When a robot vacuum crosses a door sill, the plastic guard round its suction mouth scrapes over the edge. Four small wear pieces are to take that rubbing.

- Each sits in a pocket in the guard's flat underside, 8.5 x 6.5 mm and 2.2 mm deep, with 1.5 mm corners. A 3.5 mm hole goes through the middle of the pocket's floor.
- It may stand out by 1 mm at most, as it takes ground clearance.
- It must slide over metal strips, tiles and carpet in any direction without catching.
- At worst one piece carries the robot's whole weight, 40 N.
- It stays in place for the robot's life, in dust and damp.
- Yearly need: 240,000.

Rubbing on metal and tile asks for a plastic that wears slowly, so the piece is plain nylon, PA6. It is a simple block, moulded in two halves.

At 8.4 x 6.4 mm it has 0.05 mm of room on each side in its pocket, where it is glued. It is 2.7 mm thick and so stands out by 0.5 mm, half of what is allowed.

The upper edge has a radius of 0.6 mm. That is more than the 0.5 mm that stands out, so carpet loops and sill edges meet no upright face from any side. A flat of about 7.2 x 5.2 mm remains, and 40 N on it makes 1.1 MPa.

The sprue is on the underside, over the hole in the pocket's floor. What is left of it drops into the hole, and the skid lies flat without being trimmed.

CAD program (build123d, mm):

```python
"""Skid, drawn upside down: z = 0 is the face that is glued into the pocket, and the rounded face on top slides over the sill."""

from build123d import *

SKID = (8.5, 6.5)


def outline(points, r=0):
    with BuildSketch() as sketch:
        Polygon(*points, align=None)
        if r:
            fillet(sketch.vertices(), r)
    return sketch.face()


def oblong(x0, x1, y0, y1, r=0):
    (x0, x1), (y0, y1) = sorted((x0, x1)), sorted((y0, y1))
    return outline([(x0, y0), (x1, y0), (x1, y1), (x0, y1)], r)


def centred(w, h, r=0, at=(0, 0)):
    return oblong(at[0] - w / 2, at[0] + w / 2, at[1] - h / 2, at[1] + h / 2, r)


with BuildPart() as skid:
    extrude(centred(SKID[0] - 0.1, SKID[1] - 0.1, 1.45), 2.7)
    fillet(skid.edges().group_by(Axis.Z)[-1], 0.6)

result = skid.part
```
